The elbow of a small robot arm is open at the back for its belt drive and cabling. A cover closes it.

Datum: the middle of the elbow joint, projected onto the housing's flat rear face.

- The face's outline reaches 73 mm up, 79.5 mm down and about 48 mm to each side.
- M3 threads: 57 mm up, 29 mm to each side; 34 mm down, 40 mm to each side.
- Behind the face a loop of air hoses moves as the forearm rolls. It reaches 35 mm back and must not be pinched or chafed.
- Some customers add a signal lamp, which needs a 22.5 mm hole in a flat place.
- Used in dry halls by hire customers; knocks are normal, and a new cover must go on with one hex key.
- Volume: 1,500 a year.

The hose loop sets the depth. The cover is 44 mm deep with a 2.5 mm wall, so there are 41.5 mm inside for a loop that needs 35. From the housing's outline it tapers to a small flat end, which sheds knocks and gives the mould its draft.

It is moulded in PC-ABS, coloured through, so scratches show less than on paint. Four M3 screws go in through deep wells, whose floors, 2.5 mm thick, rest on the housing's face. The wells leave the sloping skin at a shallow angle, which would make feather edges, so their mouths have a 0.4 mm radius.

On the flat end a round pad of about 27 mm stands 0.6 mm proud. It marks where the lamp's hole is cut and gives the lamp a flat seat; covers without a lamp stay closed. Inside, the roots of the screw bosses are blended with 1 mm.

CAD program (build123d, mm):

```python
"""Elbow cover. x points forward and z up, from the middle of the elbow joint; the brief's datum lies at x = -60, on the housing's rear face."""

import math
from bisect import bisect
from functools import cache
from itertools import accumulate
from typing import NamedTuple
from build123d import *

DRAFT = 1.5  # degrees, on die-formed faces
COVER_WALL, COVER_FLOOR = 2.5, 2.5
COVER_POCKET, COVER_BOSS, BOSS_DRAFT = 6.4, 10.4, 0.6  # round the sunk M3 screws of the covers
COVER_HOLE = 3.6  # ISO 273 coarse for M3, since the long covers' shrinkage scatters
BOSS_CLEAR, BOSS_TAIL = 1.8, (10, 8)  # a boss with less room beside it tapers into the wall, toward a circle this far off and this wide
COVER_BLEND = 1.5
BOSS_BLEND = 1
WELL_LIP = 0.4  # screw wells that leave a cover at a shallow angle have rounded mouths
LEAD_IN = 0.5
PITCH = {3: 0.5, 4: 0.7, 5: 0.8, 6: 1, 8: 1.25, 10: 1.5, 12: 1, 16: 1.5}  # M12 and M16 fine, for unions and sockets
CLEARANCE = {3: 3.4, 4: 4.5, 5: 5.5, 6: 6.6, 8: 9, 10: 11, 12: 13.5}
HEAD = {3: 5.5, 4: 7, 5: 8.5, 6: 10, 8: 13, 10: 16, 12: 18}  # ISO 4762
KEY = {3: 2.5, 4: 3, 5: 4, 6: 5, 8: 6, 10: 8, 12: 10}
WASHERS = {4: (4.3, 9, 0.8), 6: (6.4, 12, 1.6)}  # ISO 7089, 300 HV: bore, outside, thickness
HOUSING_ROWS = [(-104, -20, 8, 34, -16, 20, 3), (-101, -38, 8, 45, -27, 31, 3), (-94, -54, 8, 55, -35, 38, 3), (-82, -68, 8, 64, -41, 43, (3, 3.2, 3, 3.6)), (-60, -79.5, 10, 73, -47, 48, (3, 5, 3, 5)),
                (-20, -80, 14, 77, -49, 49, (2.8, 6.5, 2.8, 6)), (28, -80, 22, 81, -49, 49, (2.6, 6.5, 2.6, 6)), (46, -70, 30, 85, -49, 49, (2.4, 4.5, 2.4, 4.5)),
                (60, -36, 37, 88, -49, 49, (2.2, 3, 2.2, 3)), (72, -14, 41, 91, -49.5, 49.5, (2, 2.1, 2, 2.1)), (81.5, -8, 42, 92, -49.5, 49.5, 2)]
HOUSING_BACK = -60


def level(axis, height):
    """The sketch plane square to an axis."""
    return {"X": Plane.YZ.offset(height), "Y": Plane.XZ.offset(-height), "Z": Plane.XY.offset(height)}[axis[-1]]


def point(axis, height, uv=(0, 0)):
    return level(axis, height).from_local_coords((uv[0], uv[1], 0))


def sense(way):
    return -1 if way[0] == "-" else 1


def heading(way):
    return point(way, sense(way))


def seat(way, height, uv=(0, 0), turn=0):
    """A place on a face that looks that way. Its x is the sketch's u, turned toward v."""
    across = point(way, 0, (math.cos(math.radians(turn)), math.sin(math.radians(turn))))
    return Plane(origin=point(way, height, uv), x_dir=across, z_dir=heading(way)).location


def disc(d, at=(0, 0)):
    return [(*at, d / 2)]


def oblong(u0, u1, v0, v1, r=0):
    return [(u1 - r, v0 + r, r), (u1 - r, v1 - r, r), (u0 + r, v1 - r, r), (u0 + r, v0 + r, r)]


def inset(chain, by):
    return [(u, v, r - by) for u, v, r in chain]


def tangents(chain):
    """For each circle of a chain: where the outline meets it, the middle of its arc, and where the outline leaves it."""
    normals = [math.atan2(b[1] - a[1], b[0] - a[0]) - math.acos((a[2] - b[2]) / math.dist(a[:2], b[:2])) for a, b in zip(chain, chain[1:] + chain[:1])]
    arcs = []
    for (u, v, r), before, after in zip(chain, normals[-1:] + normals, normals):
        turn = (after - before) % math.tau - (math.tau if r < 0 else 0)
        arcs.append([(u + r * math.cos(before + f * turn), v + r * math.sin(before + f * turn)) for f in (0, 0.5, 1)])
    return arcs


def outline(chain, axis="Z", height=0):
    """The face that a chain of circles encloses."""
    with BuildSketch(level(axis, height)) as sketch:
        if len(chain) == 1:
            with Locations(chain[0][:2]):
                Circle(chain[0][2])
        else:
            arcs = tangents(chain)
            with BuildLine():
                for circle, arc, following in zip(chain, arcs, arcs[1:] + arcs):
                    if circle[2]:
                        ThreePointArc(*arc)
                    Line(arc[2], following[0])
            make_face()
    return sketch.sketch.face()


def pad(chain, axis, start, end, mode=Mode.ADD):
    """Extrudes an outline between two heights along an axis."""
    return extrude(outline(chain, axis, start), end - start, dir=heading(axis[-1]), mode=mode)


def keep(chain, axis, start, end):
    return pad(chain, axis, start, end, Mode.INTERSECT)


def drafted(chain, axis, start, end, angle=DRAFT, mode=Mode.ADD):
    """Like pad, narrowing from start to end."""
    less = abs(end - start) * math.tan(math.radians(angle))
    if len(chain) == 1:
        way = ("+" if end > start else "-") + axis[-1]
        return add(Solid.make_cone(chain[0][2], chain[0][2] - less, abs(end - start), Plane(seat(way, start, chain[0]))), mode=mode)
    return loft([outline(chain, axis, start), outline(inset(chain, less), axis, end)], ruled=True, mode=mode)


def chamfered(profile):
    """The corners of a half section that is given as (diameter, z), or (diameter, z, chamfer)."""
    points = []
    for before, here, after in zip(profile[-1:] + profile, profile, profile[1:] + profile):
        a, p, b = (Vector(q[0] / 2, q[1]) for q in (before, here, after))
        points += [p + (a - p).normalized() * here[2], p + (b - p).normalized() * here[2]] if len(here) > 2 else [p]
    return [(2 * p.X, p.Y) for p in points]


def turned(profile):
    """A body of revolution about z."""
    with BuildPart() as body:
        with BuildSketch(Plane.XZ):
            Polygon(*[(d / 2, z) for d, z in chamfered(profile)], align=None)
        revolve(axis=Axis.Z)
    return body.part


def ring(inner, outer, z0, z1):
    return turned([(inner, z0), (outer, z0), (outer, z1), (inner, z1)])


def quarter(along, station, middle, reach, side, power):
    """A quarter of a skin's section, from the parting at y = 0 to the crown. It leans in from the parting by the draft."""
    lean = math.copysign(math.tan(math.radians(DRAFT)) * abs(side), reach)
    spot = lambda w, y, s=station: Vector(s, y, w) if along == "X" else Vector(w, y, s)
    shape = [((math.cos(k * math.pi / 400) ** (2 / power) if k < 200 else 0), math.sin(k * math.pi / 400) ** (2 / power)) for k in range(201)]
    fine = [spot(middle + (reach - lean * rise) * out, side * rise) for out, rise in shape]
    run = [0, *accumulate((b - a).length for a, b in zip(fine, fine[1:]))]
    marks = [(bisect(run, s := run[-1] * k / 9) - 1, s) for k in range(1, 9)]
    points = [fine[0], *(fine[i] + (fine[i + 1] - fine[i]) * ((s - run[i]) / (run[i + 1] - run[i])) for i, s in marks), fine[-1]]
    ways = [way.normalized() * (run[-1] / 9) for way in (spot(-lean, side, 0), spot(-reach, 0, 0))]
    return Edge.make_spline(points, ways, parameters=list(range(10)), scale=False)


def even(rows, count=16):
    """Rows at even steps, on curves that pass through the given ones and never overshoot them."""
    steps = [math.hypot(b[0] - a[0], max(abs(v - u) for u, v in zip(a[1:6], b[1:6]))) for a, b in zip(rows, rows[1:])]
    rates = [[(v - u) / h for u, v in zip(a, b)] for a, b, h in zip(rows, rows[1:], steps)]
    slopes = [rates[0], *([2 * p * q / (p + q) if p * q > 0 else 0 for p, q in zip(a, b)] for a, b in zip(rates, rates[1:])), rates[-1]]
    out = []
    for i in range(count - 1):
        s, k = i * sum(steps) / (count - 1), 0
        while s > steps[k]:
            s, k = s - steps[k], k + 1
        t, h = s / steps[k], steps[k]
        out.append([(1 + 2 * t) * (1 - t) ** 2 * a + t * (1 - t) ** 2 * h * p + t * t * (3 - 2 * t) * b + t * t * (t - 1) * h * q for a, b, p, q in zip(rows[k], rows[k + 1], slopes[k], slopes[k + 1])])
    return out + rows[-1:]


def skin(rows, along, wall=0, round_end=False):
    """A smooth body through rows, or with wall the room inside it. round_end closes the last row by half a turn about y."""
    full = []
    for k, row in enumerate(rows):
        a, b = rows[max(k - 1, 0)], rows[min(k + 1, len(rows) - 1)]
        less = lambda i: wall * math.hypot(1, (b[i] - a[i]) / (b[0] - a[0]))
        full.append([row[0], row[1] + less(1), row[2], row[3] - less(3), row[4] + less(4), row[5] - less(5), *(row[6] if isinstance(row[6], tuple) else [row[6]] * 4)])
    sections = [[quarter(along, s, middle, w - middle, y, n) for (w, y), n in zip(((w1, y1), (w0, y1), (w1, y0), (w0, y0)), powers)] for s, w0, middle, w1, y0, y1, *powers in even(full)]
    body = Solid.make_loft([Wire([edges[k] for k in (0, 1, 3, 2)]) for edges in sections])
    if round_end:
        left, right = sections[-1][0], sections[-1][2]
        turn = (1 if along == "X" else -1) * (1 if rows[-1][0] > rows[0][0] else -1)
        body = body.fuse(Solid.revolve(Face(Wire([left, Edge.make_line(left @ 1, right @ 1), right])), 180, Axis(left @ 1, (0, turn, 0))))
    return body


class Cut(NamedTuple):
    """A machined feature, cut from the side `way` between two heights. size: an outline (face, pocket), a diameter (seat, drill, sink, ream, tap),
    the two diameters of a spigot's shoulder, a groove's circle, width and end angles, or the width of a slot between two spots. place: for features on a slant."""
    kind: str
    way: str
    top: float
    floor: float
    size: object
    spots: list = [(0, 0)]
    place: Location = Location()

    @property
    def depth(self):
        return abs(self.top - self.floor)

    def solids(self):
        d, z = self.size, -self.depth
        with BuildPart() as tool:
            if self.kind in ("face", "pocket"):
                pad(d, self.way, self.floor, self.top)
            elif self.kind == "groove":
                with BuildSketch(level(self.way, self.top)):
                    with BuildLine(mode=Mode.PRIVATE) as path:
                        CenterArc(self.spots[0], d[0] / 2, d[2], d[3] - d[2])
                    SlotArc(path.edge(), d[1])
                extrude(amount=z, dir=heading(self.way))
            elif self.kind == "slot":
                ends = [(*uv, d / 2) for uv in self.spots]
                pad(ends, self.way, self.floor, self.top)
                drafted(inset(ends, -LEAD_IN), self.way, self.top, self.top - sense(self.way) * LEAD_IN, 45)
            elif self.kind == "spigot":
                add(turned([(d[0] - 2 * LEAD_IN, 0), (d[0], -LEAD_IN), (d[0], z), (d[1], z), (d[1], 0)]))
            else:
                mouth = [(d + 2 * LEAD_IN, 0), (d, -LEAD_IN)] if self.kind in ("seat", "ream") else [(d, 0)]
                (drill, under), lip = self.pilot(), 20 if self.place == Location() else 31  # the mill's drills have 140 degree points, the jig's 118
                bottom = [(0, z)] if self.kind in ("seat", "sink") else [(drill, z), (drill, z - under)] * bool(under) + [(0, z - under - drill / 2 * math.tan(math.radians(lip)))]
                add(turned([(0, 0), *mouth, (d, z), *bottom]))
        if self.kind in ("face", "pocket", "groove", "slot"):
            return [self.place * tool.part]
        return [self.place * seat(self.way, self.top, uv) * tool.part for uv in self.spots]

    def pilot(self):
        """The stock drill, and how far it goes past the floor. A reamer takes up to 0.2."""
        if self.kind == "tap":
            return round(self.size - PITCH[self.size], 1), 2 * PITCH[self.size]
        return (math.ceil(20 * self.size - 4) / 20, 1) if self.kind == "ream" else (self.size, 0)


def machine(cuts):
    for kinds in (("face",), ("pocket", "spigot", "groove", "slot"), ("seat", "sink"), ("drill", "ream", "tap")):
        if tools := [solid for cut in cuts if cut.kind in kinds for solid in cut.solids()]:
            add(tools, mode=Mode.SUBTRACT, clean=False)


def opposite(way):
    return ("+" if way[0] == "-" else "-") + way[1]


class Screws(NamedTuple):
    """A set of ISO 4762 screws. Their heads lie toward `way`; the thread begins at `face`, and `grip` is what they clamp, with their washers."""
    m: int
    length: int
    way: str
    face: float
    grip: float
    spots: list
    place: Location = Location()

    def above(self, height):
        return self.face + sense(self.way) * height

    def fitted(self, link):
        return [link * self.place * seat(self.way, self.above(self.grip), uv) * make_screw(self.m, self.length) for uv in self.spots]

    def washers(self, link):
        return [link * self.place * seat(self.way, self.above(self.grip - WASHERS[self.m][2]), uv) * make_washer(self.m) for uv in self.spots]

    def tapped(self, through=0):
        depth = through + 2 * PITCH[self.m] if through else math.ceil(self.length - self.grip + 2 * PITCH[self.m])
        return Cut("tap", self.way, self.face, self.above(-depth), self.m, self.spots, self.place)

    def drilled(self, from_face=False):
        if from_face:
            return Cut("drill", opposite(self.way), self.face, self.above(self.grip + 2), CLEARANCE[self.m], self.spots, self.place)
        return Cut("drill", self.way, self.above(self.grip), self.above(-2), CLEARANCE[self.m], self.spots, self.place)

    def sunk(self, depth, more=1):
        return Cut("sink", self.way, self.above(self.grip + depth), self.above(self.grip), HEAD[self.m] + more, self.spots, self.place)


def cover_screws(way, rim, spots, gasket=0):
    return Screws(3, 8, way, rim, COVER_FLOOR + gasket, spots)


def screw_wells(screws):
    """The pockets for a cover's screws: they widen outward by half a degree."""
    return [Solid.make_cone(COVER_POCKET / 2, COVER_POCKET / 2 + 0.9, 90, Plane(seat(screws.way, screws.above(screws.grip), uv))) for uv in screws.spots]


def creases(room, way):
    """The edges of a cover's room at which two faces meet at an angle, but for those of its open side."""
    normals = {}
    for face in room.faces().sort_by(Axis((0, 0, 0), heading(way)))[1:]:
        for edge in face.edges():
            normals.setdefault(edge, []).append(face.normal_at(edge @ 0.5))
    return [edge for edge, sides in normals.items() if sides[0].get_angle(sides[-1]) > 20]


def cover_form(outside, inside, screws, lip=0, blend=COVER_BLEND):
    """A moulded cover's skin with its screw wells, and its room with a boss round each. A boss that stands near the wall runs on into it, and all inside corners are blended.
    lip: the radius at the wells' mouths."""
    rim = screws.grip - COVER_FLOOR
    plane = level(screws.way, screws.above(rim))
    wall = plane.to_local_coords(section(inside, plane, mode=Mode.PRIVATE).face().outer_wire())
    with BuildPart() as room:
        add(inside)
        if edges := creases(room.part, screws.way):
            fillet(edges, blend)
        for uv in screws.spots:
            gap = wall.closest_points(uv)[0] - Vector(uv)
            tail = Vector(uv) + gap.normalized() * BOSS_TAIL[0]
            boss = disc(COVER_BOSS, uv) + disc(BOSS_TAIL[1], (tail.X, tail.Y)) * (gap.length < COVER_BOSS / 2 + BOSS_CLEAR)
            drafted(boss, screws.way, screws.above(rim - 3), screws.above(rim + 90), -BOSS_DRAFT, Mode.SUBTRACT)
        fillet(creases(room.part, screws.way), BOSS_BLEND)
    with BuildPart() as body:
        add(outside)
        add(screw_wells(screws), mode=Mode.SUBTRACT)
        if lip:
            fillet(body.edges(Select.NEW).filter_by(GeomType.BSPLINE), lip)
    return body.part, room.part, screws


def shelled(body, room, screws):
    with BuildPart() as cover:
        add(body)
        add(room, mode=Mode.SUBTRACT)
        machine([screws.drilled()._replace(size=COVER_HOLE)])
    return cover.part


@cache
def make_screw(m, length):
    with BuildPart() as screw:
        add(turned([(0, -length), (m, -length, 0.12 * m), (m, 0), (HEAD[m], 0), (HEAD[m], m, 0.1 * m), (0, m)]))
        with BuildSketch(Plane.XY.offset(m)):
            RegularPolygon(KEY[m] / 2, 6, major_radius=False)
        extrude(amount=-0.55 * m, mode=Mode.SUBTRACT)
    return screw.part


@cache
def make_washer(m):
    bore, od, thickness = WASHERS[m]
    return ring(bore, od, 0, thickness)


ELBOW_COVER_SCREWS = cover_screws("-X", HOUSING_BACK, [(-29, 57), (29, 57), (-40, -34), (40, -34)])


@cache
def housing_skin(wall=0):
    return skin(HOUSING_ROWS[3 * (wall > COVER_WALL):], "X", wall)


def elbow_cover_form():
    def cap(wall):
        with BuildPart() as body:
            add(housing_skin(wall))
            keep(oblong(HOUSING_ROWS[0][0] + (wall or -1), HOUSING_BACK + bool(wall), -100, 100), "Y", -60, 60)
            if not wall:
                drafted(disc(28, (2, 8)), "X", HOUSING_ROWS[0][0] + 0.5, HOUSING_ROWS[0][0] - 0.6, 20)  # pad for the optional lamp
        return body.part
    return cover_form(cap(0), cap(COVER_WALL), ELBOW_COVER_SCREWS, WELL_LIP)


result = shelled(*elbow_cover_form())
```
